- Hardwearing centre socket of a rotary table's platter. Centres and plugs are put in and knocked out daily, and they set how true the work runs.
- Datum: the platter's clamping face, down negative. Millimetres.
- Tools: Morse 3 taper, 23.825 at −6, narrowing 0.0502 per mm, seated down to −90. Above it, 30 mm centring plugs enter 6 deep.
- Platter: iron, bored 38 right through its 112.5 depth, with a 42 counterbore down to −12. The way below is open.
- Work is clamped flat on the platter's face and must not rest on this part.
- Load: up to 125 kg standing on a centre.
- Every piece is finished before assembly; the socket cannot be ground in place.
- Coolant and chips.
- 600 a year.

Iron would soon be scored by the centres, so the socket is a separate sleeve of 16MnCr5, turned, case-hardened and ground on its seat, taper and recess.

It is ground before it is pressed in, so the press must not distort it. I make the outside 38.02 mm for a 38 mm bore: 0.02 mm tight, evenly over 78 mm. The wall beside the taper stays between 7.2 and 9.2 mm. How true the socket runs then depends on this fit and is to be tested.

A 41.7 mm head stops on the counterbore's floor and takes the push of a loaded centre, so the press fit need not. The head is 0.15 mm clear all round; only the long seat locates the sleeve.

Its top lies 0.3 mm under the platter's face, so work never rests on it. The 30 mm recess is cut in the head, above the taper's mouth. The lower end is open at 19.6 mm, so a stuck centre can be driven out from below.

The model, in FreeCAD:

```python
"""Taper sleeve."""

import FreeCAD as App
import Part
from FreeCAD import Vector

PRESS = 0.02
EDGE = 0.5
TAPER_HEAD, RECESS_D, RECESS_H = 42, 30, 6
TAPER_OD, TAPER_HEAD_L, TAPER_L, TAPER_SINK = 38, 12, 90, 0.3  # the head stays under the platter's face
MORSE_D, MORSE_SLOPE = 23.825, 0.0502  # Morse taper 3


def stepped(start, *steps):
    """The outline (r, z) of steps (diameter, end), with every standing edge broken."""
    points = []
    for k, (d, end) in enumerate(steps):
        r, c = d / 2, EDGE
        first = k == 0 or d - steps[k - 1][0] > 2 * c
        last = k == len(steps) - 1 or d - steps[k + 1][0] > 2 * c
        points += [(r - c, start), (r, start + c)] if first else [(r, start)]
        points += [(r, end - c), (r - c, end)] if last else [(r, end)]
        start = end
    return points


def section(outside, inside):
    """The half section between two outlines (r, z), ready to revolve."""
    points = [Vector(r, 0, z) for r, z in outside + inside[::-1]]
    return Part.Face(Part.makePolygon(points + points[:1]))


TAPER = stepped(-TAPER_L, (TAPER_OD + PRESS, -TAPER_HEAD_L), (TAPER_HEAD - 0.3, -TAPER_SINK))  # a light, even fit keeps the socket true; the head takes the thrust
TAPER_BORE = [(MORSE_D / 2 - MORSE_SLOPE * (TAPER_L - RECESS_H) / 2, -TAPER_L), (MORSE_D / 2, -RECESS_H), (RECESS_D / 2, -RECESS_H),
              (RECESS_D / 2, -TAPER_SINK - EDGE), (RECESS_D / 2 + EDGE, -TAPER_SINK)]

sleeve = section(TAPER, TAPER_BORE).revolve(Vector(0, 0, 0), Vector(0, 0, 1), 360)

result = sleeve
Part.show(result)
```
